When a surge protector's element wears out, a soldered joint melts and a sprung lever must open the circuit, change the front signal and release a feeler. Design that lever. Zero is its pivot, at the face of the carrier's web.

- Pivot post: 2.8 mm, tapering to 2.67 mm. Room from the web: 7.7 mm.
- Copper strip, 0.8 mm thick, 1.75 mm off the web: two 1.6 mm holes, 23.2 mm up, 3.2 and 6.6 mm forward. The solder holds it.
- Spring hook: 28 mm up, 7.5 mm forward, 4.9 mm off the web. It pulls backward with 4.9 N, for years.
- Feeler: pressed down to 4.5 mm below the pivot, 8 mm forward, 0.6 to 4.8 mm off the web; it pushes back with 1.4 N and rises 2 mm.
- Diamond window, 6.4 mm across and 4.5 mm long: 12.5 mm forward, centred 0.4 mm off the web, which ends 32.9 mm up; roof 37.6 mm up (40 mm over the pivot). Green when healthy; red film lies beneath, up to 33.1 mm.
- The carrier stops the lever after 18° backward.
- Flame retardant, 60 °C; 200,000 a year.

Three jobs hang on one movement, so one moulding does them all and nothing has to be adjusted between them.

- **Arm:** 5 × 1.6 mm, leaning 13° forward when set. After the 18° swing it stands 5° past upright, against the carrier.
- **Flag:** a curved plate, 8 mm wide, over 15° of arc. It covers the whole window when set. After the swing its front edge is 4 mm forward of the pivot, clear of the window, which starts 10 mm forward.
- **Foot:** a rounded tip 8 mm forward holds the feeler down. The swing lifts it by more than the feeler's 2 mm.
- **Hub:** 7.4 mm long, so that the lever stays square on its post.
- **Studs:** two, 1.5 mm thick, heat staked over the copper strip, so it cannot turn.

The spring hangs on a 2.6 mm peg, 3.15 mm out from the arm: 4.9 × 3.15 / 1.7 mm³ ≈ 9 MPa at its root. That is low, but it lasts for years at 60 °C, so I take flame-retardant PA6 with 30 % glass, which creeps less than plain nylon. It is moulded in green, so the flag needs no paint.

The part in OpenSCAD (millimetres):

```openscad
// Flag lever. Origin: on the pivot, in the lever's face toward the carrier's web, 0.15 mm off that web.
// X points into the web, Y forward and Z up.

$fn = 96;
eps = 0.01;

DRAFT = 0.5;
SNUG = 0.1;
PLAY = 0.15;
PLUNGER_Y = 10;
CARRIER_X = 7.3;
CARRIER_H = 37.4;
WEB_X = 0.4;
ELEMENT_Z = CARRIER_H / 2;
PLATE_H = 25;
TAB_W = 7;
PIVOT_Y = 2;
PIVOT_Z = 4.5;
PIVOT_D = 2.8;
HUB_D = 5;
LEAN = 13;
LEVER_X = WEB_X - PLAY;
LEVER_T = 1.6;
TIP_Y = PLUNGER_Y - PIVOT_Y;
TIP_R = 1.2;
FLAG_R = 37.8;
FLAG_W = 8;
FLAG_T = 0.9;
FLAG_ANGLES = [9, 24];
STRIP_W = 5;
STRIP_T = 0.8;
STRIP_Z = ELEMENT_Z + (PLATE_H - TAB_W) / 2;
STUD_YS = [5.2, 8.6];
STUD_D = 1.5;
STUD_HEAD = [2.6, 0.7];
PEG_R = 29;
PEG_ANGLE = 15;
PEG_D = 2.6;

staked = true;

reach = LEVER_X + CARRIER_X - PLAY;
tip_z = TIP_R - PIVOT_Z;
studs = [for (y = STUD_YS) [y - PIVOT_Y, STRIP_Z - PIVOT_Z]];
head_d = staked ? STUD_HEAD[0] : STUD_D;
head_h = staked ? STUD_HEAD[1] : STUD_HEAD[1] * pow(STUD_HEAD[0] / STUD_D, 2);

// A round pin from z = 0 down to -h, with mould draft; over lengthens both ends.
module drafted_pin(r, h, over = 0) {
    translate([0, 0, -h - over])
        cylinder(h = h + 2 * over,
                 r1 = r - (h + over) * tan(DRAFT),
                 r2 = r + over * tan(DRAFT));
}

module plate() {
    translate([0, 0, -LEVER_T])
        linear_extrude(LEVER_T) {
            rotate(-LEAN)
                translate([-HUB_D / 2, 0])
                    square([HUB_D, FLAG_R - FLAG_T / 2]);
            polygon([
                [0, -2], [TIP_Y - TIP_R, -2], [TIP_Y - TIP_R, tip_z],
                [TIP_Y + TIP_R, tip_z], [TIP_Y + TIP_R, 0], [0, 4]
            ]);
            translate([TIP_Y, tip_z])
                circle(TIP_R);
            for (p = studs)
                translate(p)
                    circle(STRIP_W / 2);
        }
}

// The sector between the flag's ends, which lean inward away from z = 0.
module flag_sector() {
    half = (FLAG_ANGLES[1] - FLAG_ANGLES[0]) / 2;
    far = 2 * FLAG_R;
    depth = FLAG_W / 2 + 1;
    rotate(90 - (FLAG_ANGLES[0] + FLAG_ANGLES[1]) / 2)
        hull()
            for (z = [-depth, 0, depth])
                translate([abs(z) * tan(DRAFT) / sin(half), 0, z])
                    linear_extrude(eps, center = true)
                        polygon([
                            [0, 0],
                            [far * cos(half), -far * sin(half)],
                            [far * cos(half), far * sin(half)]
                        ]);
}

module flag() {
    w = FLAG_W / 2;
    t = w * tan(DRAFT);
    inner = FLAG_R - FLAG_T;
    intersection() {
        rotate(90 - FLAG_ANGLES[1] - 0.5)
            rotate_extrude(angle = FLAG_ANGLES[1] - FLAG_ANGLES[0] + 1, $fn = 360)
                polygon([
                    [inner, 0], [inner + t, -w], [FLAG_R - t, -w],
                    [FLAG_R, 0], [FLAG_R - t, w], [inner + t, w]
                ]);
        flag_sector();
    }
}

module stud() {
    translate([0, 0, -LEVER_T - STRIP_T - eps])
        cylinder(d = STUD_D, h = STRIP_T + 2 * eps);
    translate([0, 0, -LEVER_T - STRIP_T - head_h])
        cylinder(d = head_d, h = head_h);
}

// Drawn with x along Y, y along Z and z along X.
rotate([90, 0, 90]) {
    difference() {
        union() {
            plate();
            // hub and spring peg
            drafted_pin(HUB_D / 2 + 0.1, reach);
            rotate(90 - PEG_ANGLE)
                translate([PEG_R, 0, 0])
                    drafted_pin(PEG_D / 2, reach);
        }
        drafted_pin(PIVOT_D / 2 + SNUG, reach, eps);
    }
    flag();
    for (p = studs)
        translate(p)
            stud();
}
```
